In a toy robot's pelvis a knurled 3 mm steel rod, lying across, makes one leg swing back as the other swings ahead, and it needs a pivot at its middle that lets it rock 4.7° each way about a vertical axis and rise 0.2 mm at the ends of the stride. The ABS block round it is split at the robot's middle plane and offers two vertical bores of 2.72 mm in line: measured from the rod's axis at mid-stride, one runs from 3.2 to 4.2 mm above it and the other from 2.8 to 4.3 mm below. If a child holds the body while both feet drive, the rod pushes the pivot fore or aft with up to 75 N; 100,000 are made yearly.

The pivot rocks at every step with no upkeep, so I want a plastic that slides on ABS: acetal. A barrel with two stub pins can be moulded with the pins in the parting, and the split block then closes round it.

The pins are 2.6 mm thick, which leaves 0.06 mm a side, and 8.4 mm from tip to tip. At either end of the 0.2 mm rise, each still has at least 1 mm of its length in its bore. With 38 N on each pin, that is 38 / (2.6 × 1) = 15 MPa of bearing pressure, modest for a slow rocking joint.

The barrel is 5.3 mm at its middle, so it clears the block by 0.15 mm below at mid-stride and 0.3 mm above when it rises. It is 10 mm long to give the knurl a good grip, and its bore is 2.96 mm, so that the rod presses in and stays centred.

CAD program (build123d, mm):

```python
"""Rod sleeve. Z runs along the rod, Y up along the pins; the origin is where their axes cross."""

import math
from build123d import *

FACE_DRAFT = 2.5  # of the flat faces of round parts that lie in the seam
KNURL_GRIP = 0.04  # a moulded hole is this much smaller than the pin, whose knurl bites further
ROD_D = 3
SLEEVE_L, SLEEVE_PIN = 10, 2.6


def tan(degrees):
    return math.tan(math.radians(degrees))


def path(points, radius=0, grow=0.0, closed=True):
    """Edges through corners (x, y) or (x, y, radius), set off to the outside (or the right) by grow."""
    spots = [Vector(*p[:2]) for p in points]
    sense = math.copysign(1, sum(a.cross(b).Z for a, b in zip(spots, spots[1:] + spots[:1]))) if closed else 1
    corners = []
    for k, spot in enumerate(spots):
        come, go = (spot - spots[k - 1]).normalized(), (spots[(k + 1) % len(spots)] - spot).normalized()
        if not closed:
            come, go = go if k == 0 else come, come if k == len(spots) - 1 else go
        out = Vector(come.Y + go.Y, -come.X - go.X) * sense / (1 + come.dot(go))
        turn, r = math.atan2(come.cross(go).Z, come.dot(go)), points[k][2] if len(points[k]) > 2 else radius
        r = max(r + grow * sense * math.copysign(1, turn), 0) if r and abs(turn) > 0.01 else 0
        at, run = spot + out * grow, r * math.tan(abs(turn) / 2)
        corners.append((at - come * run, at + (go - come).normalized() * r * (1 / math.cos(turn / 2) - 1) if r else None, at + go * run))
    edges = []
    for k, (start, middle, end) in enumerate(corners):
        if middle is not None:
            edges.append(Edge.make_three_point_arc(start, middle, end))
        if (closed or k < len(corners) - 1) and (corners[(k + 1) % len(corners)][0] - end).length > 1e-5:
            edges.append(Edge.make_line(end, corners[(k + 1) % len(corners)][0]))
    return edges


def outline(points, radius=0, grow=0.0):
    clockwise = sum(a[0] * b[1] - a[1] * b[0] for a, b in zip(points, [*points[1:], points[0]])) < 0
    face = Face(Wire(path(points[::-1] if clockwise else points, radius, grow)))
    return face if face.normal_at().Z > 0 else Face(Wire(path(points if clockwise else points[::-1], radius, grow)))


def turned(profile, axis=Axis.Z, inset=0.0):
    """A round body from rising corners (along the axis, radius, corner radius). Where the axis lies in the seam, its flat faces get draft."""
    points, lying = [list(point) for point in profile], abs(axis.direction.Z) < 0.5
    for a, b in zip(points, points[1:]):
        if lying and a[0] == b[0]:
            max(a, b, key=lambda point: point[1])[0] += (b[1] - a[1]) * tan(FACE_DRAFT)
    ends = []
    for (at, radius, *corner), way in ((points[0], -1), (points[-1], 1)):
        domed = lying and radius - sum(corner) > 3
        at += way * domed * (radius - 1) * tan(FACE_DRAFT)
        ends.append([(at, -inset), (at, 1)] if domed else [(at, -inset)])
    across = axis.direction.cross(Vector(0, 0, 1)) if lying else Vector(0.6, 0.8, 0)
    plane = Plane(axis.position, x_dir=axis.direction, z_dir=across.rotate(Axis((0, 0, 0), axis.direction), 80))
    return Solid.revolve(plane * outline([*ends[0], *points, *ends[1][::-1]], grow=-inset), 360, axis)


with BuildPart() as sleeve:
    add(turned([(-SLEEVE_L / 2, 2.55), (0, 2.65), (SLEEVE_L / 2, 2.55)]))
    add(turned([(-4.2, SLEEVE_PIN / 2), (4.2, SLEEVE_PIN / 2)], Axis.Y))
    Cylinder((ROD_D - KNURL_GRIP) / 2, SLEEVE_L, mode=Mode.SUBTRACT)

result = sleeve.part
```
